A prosthetic hand has two identical driven fingers, side by side, 20 mm between centres: 1,600 a year. Measure from their axle, across toward the back of the hand and up.

- Axle: a bush of 8.04 mm outside.
- Drive: a spacer between the fingers at (-6.3, 10.3), clamped by an M3 screw with a 5.7 mm head and a 5.5 mm nut. Its ends are a 5.96 mm journal, to sit 1.6 mm deep in one finger, and a 5.7 mm spigot, 2.4 mm deep in the other.
- A 4 mm dowel at (0.6, 9) ties the two.
- Tip: a rubber pad, its back at (-39, 65), heading 176° from the across axis. Its pocket is 4.5 × 5.1 mm and 11.5 deep, with 45° shoulders.

A soft skin is pulled over. Its finger runs through (-7.5, 33), (-16.5, 50) and (-34.5, 63.5), with 20, 18 and 14 mm of depth inside. One finger may take the whole 95 N pinch. Keep it light.

The finger is a flat lever, milled from 7075-T6 bar: light, and strong enough at 5 mm thick, which also suits the pad's pocket.

Its outline follows the skin's finger. It is 12 to 15 mm wide above the root and 9 to 10 mm further out. With 95 N on one finger, the outer part sees about 55 MPa. The tang in the pad is 4.4 × 5 mm; with the force 12 mm out, 1.14 N m over 14 mm³, less the chamfers, gives about 80 MPa. Both are far below yield.

One shape serves both sides. At the drive's place a 5.75 mm hexagon, 2.4 mm deep, is cut in one face and a 6 mm round seat, 1.6 mm deep, in the other. On one finger the hexagon holds the nut and the round takes the journal; on the other the hexagon takes the spigot and the round the screw's head. One millimetre of metal remains between them.

Edges are chamfered by 0.7 mm to spare the skin. Eleven shallow slots lie in each side, and a 1 mm hole near the tip.

The part in build123d (millimetres):

```python
"""Finger. The hexagon takes the M3 screw's nut, or the spacer's spigot; the round seat behind it the spacer's journal, or the screw's head."""

import math
from build123d import *

PRESS = 0.02  # off the hole that the dowel is pressed into
LEAD_IN = 0.3
M3_CLEAR = 3.2
FINGER_AXLE = (22.5, 94.5)
FINGER_PIN = (16.2, 104.8)
FINGER_DOWEL = (23.1, 103.5)
FINGER_T = 5
BUSH_D = 8
PIN_D = 4
EDGE_BREAK, SLOT_W, SLOT_DEPTH, VENT_D, TANG_STEP, TANG_R = 0.7, 2, 0.5, 1, 1.7, 1.6
FINGER_TANG = ((-16.5, 159.5), 176, 7.8, 11.5)  # middle of the shoulder, heading, width at the shoulder, length
FINGER_BACK = [(28.8, 88.2, 6), (28.8, 100.3, 10), (17.6, 140.2, 5), (-9.6, 163.2, 6)]
FINGER_FRONT = [(-13.8, 155.4, 2), (6.6, 136.8, 3), (9.4, 119.4, 10), (8.8, 109.2, 3), (16.2, 88.2, 6)]
FINGER_SLOTS = [(-11, 159, 5.4, 55), (-6.9, 155.7, 6, 52), (-2.9, 152.2, 6.1, 48), (0.8, 148.9, 6.5, 39), (4.4, 145.7, 6.9, 33), (8.4, 142.2, 7.4, 24),
                (12, 137.9, 8, 14), (13.4, 133, 8, 9), (14.7, 128.2, 9, 3), (15.9, 123.1, 10.2, -6), (17.2, 117.5, 11.8, -15)]
FINGER_VENT = (-15.2, 159.5)
NUT_POCKET_AF, NUT_POCKET_DEPTH, NUT_POCKET_R = 5.75, 2.4, 0.8
JOURNAL_D = 6
JOURNAL_SEAT = 1.6


def polar(radius, degrees, centre=(0, 0)):
    return (centre[0] + radius * math.cos(math.radians(degrees)), centre[1] + radius * math.sin(math.radians(degrees)))


def about(point, origin):
    """A place in the side view, measured from a piece's own origin."""
    return (point[0] - origin[0], point[1] - origin[1], *point[2:])


def bearing_of(point, origin):
    return math.degrees(math.atan2(point[1] - origin[1], point[0] - origin[0]))


def belt(circles, origin=(0, 0)):
    """The face inside a belt laid counter-clockwise round circles (x, y, radius); it passes behind those of negative radius."""
    circles = [about(c, origin) for c in circles]
    ways = [bearing_of(b, a) - math.degrees(math.asin(max(-1, min(1, (b[2] - a[2]) / math.dist(a[:2], b[:2]))))) for a, b in zip(circles, circles[1:] + circles[:1])]
    edges = []
    for k, (c, after) in enumerate(zip(circles, circles[1:] + circles[:1])):
        sweep = (ways[k] - ways[k - 1]) % 360 if c[2] > 0 else -((ways[k - 1] - ways[k]) % 360)
        if c[2]:
            edges.append(Edge.make_three_point_arc(*(polar(c[2], ways[k - 1] + sweep * f - 90, c) for f in (0, 0.5, 1))))
        edges.append(Edge.make_line(polar(c[2], ways[k] - 90, c), polar(after[2], ways[k] - 90, after)))
    return Face(Wire(edges))


def rounded(corners, origin=(0, 0)):
    """The face inside a polygon whose corners (x, y, radius) run counter-clockwise."""
    circles = []
    for before, corner, after in zip(corners[-1:] + corners, corners, corners[1:] + corners[:1]):
        turn = (bearing_of(after, corner) - bearing_of(corner, before) + 180) % 360 - 180
        radius = math.copysign(corner[2], turn)
        circles.append((*polar(radius / math.cos(math.radians(turn / 2)), bearing_of(corner, before) + turn / 2 + 90, corner), radius))
    return belt(circles, origin)


def chamfered(profile):
    """The points of a turned profile whose corners are (radius, z), or (radius, z, chamfer)."""
    points = []
    for before, corner, after in zip(profile[-1:] + profile, profile, profile[1:] + profile[:1]):
        points += [polar(corner[2], bearing_of(p, corner), corner) for p in (before, after)] if len(corner) > 2 and corner[2] else [corner[:2]]
    return points


def turned(profile):
    with BuildPart() as part:
        with BuildSketch(Plane.XZ):
            Polygon(*chamfered(profile), align=None)
        revolve(axis=Axis.Z)
    return part.part


def bored(d, length, mouths=(0, 1), lead_in=LEAD_IN):
    """What a hole from z = 0 to length takes away, with a lead-in at the mouths named."""
    r = d / 2
    low = [(r + lead_in, 0), (r, lead_in)] if 0 in mouths else [(r, 0)]
    high = [(r, length - lead_in), (r + lead_in, length)] if 1 in mouths else [(r, length)]
    return turned([(0, 0), *low, *high, (0, length)])


def tang(middle, heading, width, length):
    """The corners of a digit's tip, which goes into its pad."""
    right = [(-1, -width / 2, 0), (TANG_STEP - 1, TANG_STEP - width / 2, TANG_R), (length, TANG_STEP - width / 2, TANG_R)]
    return [(*polar(across, heading + 90, polar(along, heading, middle)), r) for along, across, r in right + [(a, -b, r) for a, b, r in right[::-1]]]


def slots(rows, origin):
    with BuildSketch() as sketch:
        for x, z, length, angle in rows:
            with Locations(about((x, z), origin)):
                SlotOverall(length, SLOT_W, rotation=angle)
    return sketch.sketch


def finger_outline():
    return rounded(FINGER_BACK + tang(*FINGER_TANG) + FINGER_FRONT, FINGER_AXLE)


def nut_pocket():
    with BuildSketch() as sketch:
        with Locations(about(FINGER_PIN, FINGER_AXLE)):
            RegularPolygon(NUT_POCKET_AF / 2, 6, major_radius=False, rotation=30)
        fillet(sketch.vertices(), NUT_POCKET_R)
    return sketch.sketch


FINGER_HOLES = [((0, 0), BUSH_D), (about(FINGER_DOWEL, FINGER_AXLE), PIN_D - PRESS)]

with BuildPart() as part:
    extrude(finger_outline(), FINGER_T)
    chamfer(part.edges().group_by(Axis.Z)[0] + part.edges().group_by(Axis.Z)[-1], EDGE_BREAK)
    for z in (0, FINGER_T - SLOT_DEPTH):
        extrude(Pos(0, 0, z) * slots(FINGER_SLOTS, FINGER_AXLE), SLOT_DEPTH, mode=Mode.SUBTRACT)
    extrude(Pos(0, 0, FINGER_T) * nut_pocket(), -NUT_POCKET_DEPTH, mode=Mode.SUBTRACT)
    for place, d in FINGER_HOLES:
        with Locations(place):
            add(bored(d, FINGER_T), mode=Mode.SUBTRACT)
    with Locations(about(FINGER_PIN, FINGER_AXLE)):
        Hole(M3_CLEAR / 2)
        add(bored(JOURNAL_D, JOURNAL_SEAT, (0,), 0.2), mode=Mode.SUBTRACT)
    with Locations(about(FINGER_VENT, FINGER_AXLE)):
        Hole(VENT_D / 2)

result = part.part
```
